Turning output half of a robot reducer. Datum: output face and axis; cranks on X.

- Link: 110 mm h7 pilot; M8 threads, radius 45, at 45, 90, 135, 225, 270, 315 degrees.
- Cable tube: 60 mm recess, 10.5 deep; six M3, 50 mm circle; 28 mm passage.
- 36 balls, 7 mm, 110 mm circle, height 17.8, 40 degree contact. Seal lip at height 9.7.
- Crank bearing cups, 22 × 6.5 mm, at X ±36, backs at height 15.3.
- Mating flange at height 41: M10 screws at radius 38.5, 42 degrees either side of X, with 3.5 mm of flange under their heads; 6 mm taper pins at Y ±37.5.
- Discs between heights 24.3 and 40.5 orbit by 0.9 mm. Windows: 21 mm round the screws, 22.5 mm round the pins.
- Loads: 490 N m; 12 kN sideways to the flange.
- Grease must drain from under the cranks.
- 5,000 yearly.

One piece has to be bearing race, seal land and structure, so it is 42CrMo4, forged with two ridges, with race and land induction hardened and ground.

Six posts are milled from the ridges. Those for the screws are 17 mm across and those for the taper pins 18.5 mm, which leaves 2 mm to the windows and 1.1 mm after the orbit. Shared by six posts, 12 kN bends them at about 46 MPa. Each M10 thread starts 5 mm down, so with the flange 8.5 mm of screw is free to stretch.

The cups sit on shoulders above 19 mm sumps. Each sump drains through an M8 × 1 port at radius 39 mm. At 36 mm its 13 mm spot face would break into the tube's recess; here 2.5 mm remains. The spot face is 4.5 mm deep, to sink a 4 mm plug collar. The M3 threads are blind, to keep the grease in. The passage is 31 mm.

The part in build123d (millimetres):

```python
"""Output carrier."""

import math
from build123d import *

MODULE = 1
GEAR_TEETH = 24
CENTRE_TEETH = 48  # the robot's centre gear
CRANK_R = MODULE * (GEAR_TEETH + CENTRE_TEETH) / 2
LEAD_IN, EDGE, DEBURR = 0.5, 0.3, 0.2  # chamfers of seats, of small bores and ends, and of screw holes
DRILL_POINT = 118
BAND_Z0 = 24.3
BAND_Z1 = 40.5
BAND_MID = (BAND_Z0 + BAND_Z1) / 2
SEAL_LEAD = (1.8, 0.8)  # along and across: less than ISO 6194 asks of this shaft, to leave the link its pilot; fit the seal over a sleeve
BALL_D = 7
BALL_CIRCLE = 110
UPPER_ROW_Z = 47
LOWER_ROW_Z = 2 * BAND_MID - UPPER_ROW_Z
CONTACT_ANGLE, RACE_R = 40, 3.6
RACE_DR = (RACE_R - BALL_D / 2) * math.cos(math.radians(CONTACT_ANGLE))
RACE_DZ = (RACE_R - BALL_D / 2) * math.sin(math.radians(CONTACT_ANGLE))
PRELOAD = 0.02  # the inner races stand so much closer than just touching: 2.5 kN, and 750 N m/arcmin in the balls
RIB_D = 109  # shoulder of the inner races
FLANGE_Z0 = 41
SCREW_R = 38.5
SCREW_ANGLE = 42
SCREW_D = 10
DOWEL_R = 37.5
DOWEL_TOP = 52
DOWEL_D, DOWEL_L, DOWEL_TAPER = 6, 20, 1 / 50  # ISO 8736 taper pin, named by its small end
DOWEL_GRIP, DOWEL_DRILL = 0.01, 5.8  # the pin is driven 0.5 past touching
OUTPUT_D, THROUGH_BORE = 110, 31  # 110 h7 pilot for the robot's link
OUTPUT_Z, FLOOR_Z = 12, 21.8  # end of the seal land, foot of the posts
RECESS_D, RECESS_DEPTH, RECESS_FILLET = 60, 10.5, 1  # takes the flange of the robot's cable tube
RELIEF_D, RELIEF_W, RELIEF_Z, RELIEF_CORNER = 54, 45, 17.8, 8  # hollow between the posts
TUBE_SCREWS, TUBE_CIRCLE, TUBE_THREAD, TUBE_DRILL = 6, 50, 3, 2.5
TUBE_DEPTH, TUBE_DRILL_DEPTH = 4.5, 5.5  # blind, to keep the grease in
POST_BOSS, ROOT_FILLET = 17, 0.5  # each screw and each taper pin has a post of its own
POST_DRILL, POST_THREAD_DEPTH, POST_DRILL_DEPTH = 8.5, 19, 22.5
POST_CLEAR, POST_CLEAR_DEPTH = 10.5, 5  # the thread starts so deep that 8.5 of the screw is free to stretch
DOWEL_DEPTH, DOWEL_DRILL_DEPTH = 10, 12
DOWEL_BOSS = 18.5  # keeps the taper pin's centre 1.5 diameters from the post's sides
OUT_CIRCLE, OUT_SPREAD, OUT_THREAD, OUT_DRILL, OUT_DEPTH, OUT_DRILL_DEPTH = 90, 45, 8, 6.8, 12, 15
PLUG_R = 39
PLUG_D = 8
PLUG_SINK_D, PLUG_SINK = 13, 4.5  # the collar tightens on this spot face, and stays below the output face
SUMP_D, SUMP_Z = 19, 12.5  # grease room under each crank
CUP_D = 22
TAPER_W = 8
CUP_SEAT = CUP_D - 0.02  # N6 for the lower cups; the upper ones slide, to take the preload
WASHER_T = 1
LOWER_CONE_Z = BAND_Z0 - WASHER_T
CUP_SEAT_Z = LOWER_CONE_Z - TAPER_W
UP = (Align.CENTER, Align.CENTER, Align.MIN)
DOWN = (Align.CENTER, Align.CENTER, Align.MAX)


def polar(radius, angle):
    return radius * math.cos(math.radians(angle)), radius * math.sin(math.radians(angle))


def beside_cranks(radius, angle):
    """Four places, that angle to each side of each crank."""
    return [polar(radius, a) for a in (angle, 180 - angle, 180 + angle, -angle)]


CRANK_AT = [(CRANK_R, 0), (-CRANK_R, 0)]
PLUG_AT = [(PLUG_R, 0), (-PLUG_R, 0)]
DOWEL_AT = [(0, DOWEL_R), (0, -DOWEL_R)]
SCREW_AT = beside_cranks(SCREW_R, SCREW_ANGLE)
OUT_AT = [polar(OUT_CIRCLE / 2, post + k * OUT_SPREAD) for post in (90, 270) for k in (-1, 0, 1)]
TUBE_AT = [polar(TUBE_CIRCLE / 2, (k + 0.5) * 360 / TUBE_SCREWS) for k in range(TUBE_SCREWS)]


def race(row_r, row_z, rib_d, side, way):
    """Centre, bottom and rib edge (r, z) of a ball race. side: 1 outer, -1 inner; way: 1 if its rib is above the balls."""
    r, z = row_r - side * RACE_DR, row_z - way * RACE_DZ
    return (r, z), (r + side * RACE_R, z), (rib_d / 2, z + way * math.sqrt(RACE_R**2 - (rib_d / 2 - r) ** 2))


CARRIER_RACE = race(BALL_CIRCLE / 2, LOWER_ROW_Z + PRELOAD / 2, RIB_D, -1, -1)


def half_section(*corners):
    """A section to revolve, through (r, z) corners."""
    with BuildSketch(Plane.XZ) as section:
        with BuildLine():
            Polyline(*corners, close=True)
        make_face()
    return section.sketch


def raced_section(ball_race, *corners):
    """A section to revolve: from the race's rib edge through the corners to its bottom, closed by the race."""
    centre, bottom, rib = (Vector(p) for p in ball_race)
    with BuildSketch(Plane.XZ) as section:
        with BuildLine():
            Polyline(rib, *corners, bottom)
            ThreePointArc(bottom, centre + (bottom + rib - centre * 2).normalized() * RACE_R, rib)
        make_face()
    return section.sketch


def rims(part, *circles):
    """The circular edges with these (diameter, height)."""
    return [e for e in part.edges().filter_by(GeomType.CIRCLE)
            if any(abs(2 * e.radius - d) < 1e-3 and abs(e.arc_center.Z - z) < 1e-3 for d, z in circles)]


def at_height(places, z):
    return [(x, y, z) for x, y in places]


def point_length(d, angle=DRILL_POINT):
    return d / 2 / math.tan(math.radians(angle / 2))


def blind_hole(d, depth, drill, drill_depth):
    """A tapped or ground hole, down from z = 0, with the drill's run-on and point."""
    with BuildPart() as hole:
        revolve(half_section((0, 0), (d / 2, 0), (d / 2, -depth), (drill / 2, -depth), (drill / 2, -drill_depth),
                             (0, -drill_depth - point_length(drill))), Axis.Z)
    return hole.part


def dowel_hole_d(z):
    """The taper that runs through flange and post, at this height."""
    return DOWEL_D - DOWEL_GRIP + DOWEL_TAPER * (z - DOWEL_TOP + DOWEL_L)


def dowel_hole(mouth_z):
    """The taper from its countersunk mouth down into the post, with the drill's run-on and point."""
    end_z, drill_z, drill_r = FLANGE_Z0 - DOWEL_DEPTH, FLANGE_Z0 - DOWEL_DRILL_DEPTH, DOWEL_DRILL / 2
    mouth_r = dowel_hole_d(mouth_z - EDGE) / 2
    with BuildPart() as hole:
        revolve(half_section((0, mouth_z), (mouth_r + EDGE, mouth_z), (mouth_r, mouth_z - EDGE), (dowel_hole_d(end_z) / 2, end_z),
                             (drill_r, end_z), (drill_r, drill_z), (0, drill_z - point_length(DOWEL_DRILL))), Axis.Z)
    return hole.part


def relief_outline():
    with BuildSketch() as relief:
        Circle(RELIEF_D / 2)
        Rectangle(RELIEF_W, 2 * RELIEF_D, mode=Mode.INTERSECT)
        fillet(relief.vertices(), RELIEF_CORNER)
    return relief.sketch


land_r = CARRIER_RACE[1][0]
along, across = SEAL_LEAD
with BuildPart() as carrier:
    revolve(raced_section(
        CARRIER_RACE, (RIB_D / 2, OUTPUT_Z + (OUTPUT_D - RIB_D) / 2), (OUTPUT_D / 2, OUTPUT_Z), (OUTPUT_D / 2, along),
        (OUTPUT_D / 2 - across, 0), (RECESS_D / 2, 0), (RECESS_D / 2, RECESS_DEPTH), (THROUGH_BORE / 2, RECESS_DEPTH),
        (THROUGH_BORE / 2, RELIEF_Z), (RELIEF_W / 2 - 1, RELIEF_Z), (RELIEF_W / 2 - 1, FLOOR_Z), (land_r, FLOOR_Z)), Axis.Z)
    chamfer(rims(carrier, (2 * land_r, FLOOR_Z)), 2 * LEAD_IN)
    chamfer(rims(carrier, (RECESS_D, 0), (THROUGH_BORE, RECESS_DEPTH), (THROUGH_BORE, RELIEF_Z)), LEAD_IN)
    fillet(rims(carrier, (RECESS_D, RECESS_DEPTH)), RECESS_FILLET)
    extrude(Plane.XY.offset(RELIEF_Z) * relief_outline(), amount=FLOOR_Z - RELIEF_Z, mode=Mode.SUBTRACT)
    # Six posts reach through the discs to the hold flange
    with BuildSketch(Plane.XY.offset(FLOOR_Z)):
        with Locations(*SCREW_AT):
            Circle(POST_BOSS / 2)
        with Locations(*DOWEL_AT):
            Circle(DOWEL_BOSS / 2)
    extrude(amount=FLANGE_Z0 - FLOOR_Z)
    feet = carrier.edges(Select.LAST).filter_by_position(Axis.Z, FLOOR_Z - 0.01, FLOOR_Z + 0.01)
    relief_floor = carrier.faces().filter_by(Plane.XY).filter_by_position(Axis.Z, RELIEF_Z - 0.01, RELIEF_Z + 0.01)[0]
    fillet([*feet, *relief_floor.outer_wire().edges()], ROOT_FILLET)
    screw_hole = blind_hole(SCREW_D, POST_THREAD_DEPTH, POST_DRILL, POST_DRILL_DEPTH)
    with Locations(*at_height(SCREW_AT, FLANGE_Z0)):
        add(screw_hole, mode=Mode.SUBTRACT)
        Cylinder(POST_CLEAR / 2, POST_CLEAR_DEPTH, align=DOWN, mode=Mode.SUBTRACT)
    taper = dowel_hole(FLANGE_Z0)
    with Locations(*DOWEL_AT):
        add(taper, mode=Mode.SUBTRACT)
    # Seats of the lower tapered cups, each over a sump and its drain
    for d, z, places in ((CUP_SEAT, CUP_SEAT_Z, CRANK_AT), (SUMP_D, SUMP_Z, CRANK_AT), (PLUG_D, 0, PLUG_AT)):
        with Locations(*at_height(places, z)):
            Cylinder(d / 2, FLOOR_Z - z, align=UP, mode=Mode.SUBTRACT)
    with Locations(*PLUG_AT):
        Cylinder(PLUG_SINK_D / 2, PLUG_SINK, align=UP, mode=Mode.SUBTRACT)
    chamfer(rims(carrier, (CUP_SEAT, FLOOR_Z)), EDGE)
    chamfer(rims(carrier, (POST_CLEAR, FLANGE_Z0), (PLUG_SINK_D, 0)), DEBURR)
    # Output face: threads for the robot's link and for its cable tube
    out_hole = blind_hole(OUT_THREAD, OUT_DEPTH, OUT_DRILL, OUT_DRILL_DEPTH)
    with Locations(*OUT_AT):
        add(out_hole, rotation=(180, 0, 0), mode=Mode.SUBTRACT)
    tube_hole = blind_hole(TUBE_THREAD, TUBE_DEPTH, TUBE_DRILL, TUBE_DRILL_DEPTH)
    with Locations(*at_height(TUBE_AT, RECESS_DEPTH)):
        add(tube_hole, rotation=(180, 0, 0), mode=Mode.SUBTRACT)

result = carrier.part
```
